In a screw feeder, a steel shuttle and a steel gate slide on a flat floor and drop four screws at a time into hoses. Design that floor; there are two feeders a machine, so 120 a year.

Zero is on the floor's upper face, on the incoming track's centre line and 3.5 mm beyond its end; x runs along the track and y along the shuttle. The shuttle covers y = -69 to 73. The track vibrates; its last stretch passes 8 mm above the floor, but up to x = -25, from y = -5 to 19, it reaches 2 mm below the floor. The drops are at x = -6.2, y = 21, 35, 49 and 63, for screw heads of 5.6 mm. From below, each takes a hose fitting with an M10 x 1 thread, 7.5 deep, whose nose seats in the drill's point.

The housing above covers x = -20 to 44, y = -70 to 78, except the corner beyond x = 18 and in front of y = 10, which is open. It has M5 screws at (-14, -50), (12, -50), (-14, 71) and (38, 71). Two posts below take M6 screws at (32, -50) and (32, -10). A motor plate lies against the front face, with M4 screws at x = -18 and 32, 9 mm down. Sliding is dry, at up to 100 mm/s.

No screw may catch on its way down, so the drops come first. Each is a 6.5 mm hole with a countersunk mouth of 9.4 mm, which catches a shank that arrives a little off centre. From below, the fitting's thread and drill point take about 11 mm and the countersink 1.5, so a bed 16 mm thick keeps some 3 mm of straight hole between them.

In plan the bed fills the housing's whole rectangle, open corner included, so that the posts' screws go in there from above. At the left the motor plate's M4 hole at x = -18 would break out of an edge at -20, so the bed goes on to -24, which leaves 1 mm to the deep part of the track.

Steel sliding dry on bare aluminium would gall. I mill the bed from 6061 plate and hard anodise it, which gives a hard floor on a piece that is quick to drill and tap. The M5 threads go right through, and the posts' screws get 6.6 mm holes. The two front threads are 10 mm deep. All threads are plugged while the bed is anodised, for a layer of 0.05 mm would narrow them by 0.1 mm and could jam the screws and fittings.

The model, in CadQuery:

```python
"""Escapement bed."""

import cadquery as cq

COARSE = {3: 0.5, 4: 0.7, 5: 0.8, 6: 1, 8: 1.25, 10: 1.5, 12: 1.75}
CLEAR = {3: 3.4, 4: 4.5, 5: 5.5, 6: 6.6, 8: 9}

WAY_D = 6.5
FITTING_THREAD, FITTING_PITCH, FITTING_TAP = 10, 1, 7.5
SHUTTLE_STROKE = 63
POCKET_PITCH = 14
POCKET_YS = [-POCKET_PITCH * k for k in range(4)]
DROP_X = -6.2
DROP_YS = [y + SHUTTLE_STROKE for y in POCKET_YS]
BODY_X = (-20, 44)
BODY_Y = (-70, 78)
MOTOR_PLATE_SCREWS = [(x, -9) for x in (-18, 32)]
BODY_SCREWS = [(-14, -50), (12, -50), (-14, 71), (38, 71)]
BED_X, BED_H = (-24, BODY_X[1]), 16
STAND_AT = [(32, -50), (32, -10)]
DROPS = [(DROP_X, y) for y in DROP_YS]


def tapped(plane, d, depth, pitch):
    """A blind tapped hole from the origin, along the plane's y."""
    r, pilot = d / 2, round(d - pitch + 0.01, 1) / 2
    end = depth + 3 * pitch  # to the end of the drill's full diameter
    return (
        cq.Workplane(plane)
        .polyline([(0, 0), (r, 0), (r, depth), (pilot, depth), (pilot, end), (0, end + 0.6 * pilot)])
        .close()
        .revolve(360, (0, 0), (0, 1))
    )


part = (
    cq.Workplane("XY")
    .box(BED_X[1] - BED_X[0], BODY_Y[1] - BODY_Y[0], BED_H, centered=False)
    .translate((BED_X[0], BODY_Y[0], -BED_H))
    .pushPoints(BODY_SCREWS)
    .hole(5)
    .pushPoints(STAND_AT)
    .hole(CLEAR[6])
    .pushPoints(DROPS)
    .cskHole(WAY_D, 9.4, 90)
)

fitting = tapped("XZ", FITTING_THREAD, FITTING_TAP, FITTING_PITCH)
for x, y in DROPS:
    part = part.cut(fitting.translate((x, y, -BED_H)))

plate_screw = tapped("XY", 4, 10, COARSE[4])
for x, z in MOTOR_PLATE_SCREWS:
    part = part.cut(plate_screw.translate((x, BODY_Y[0], z)))

result = part
```
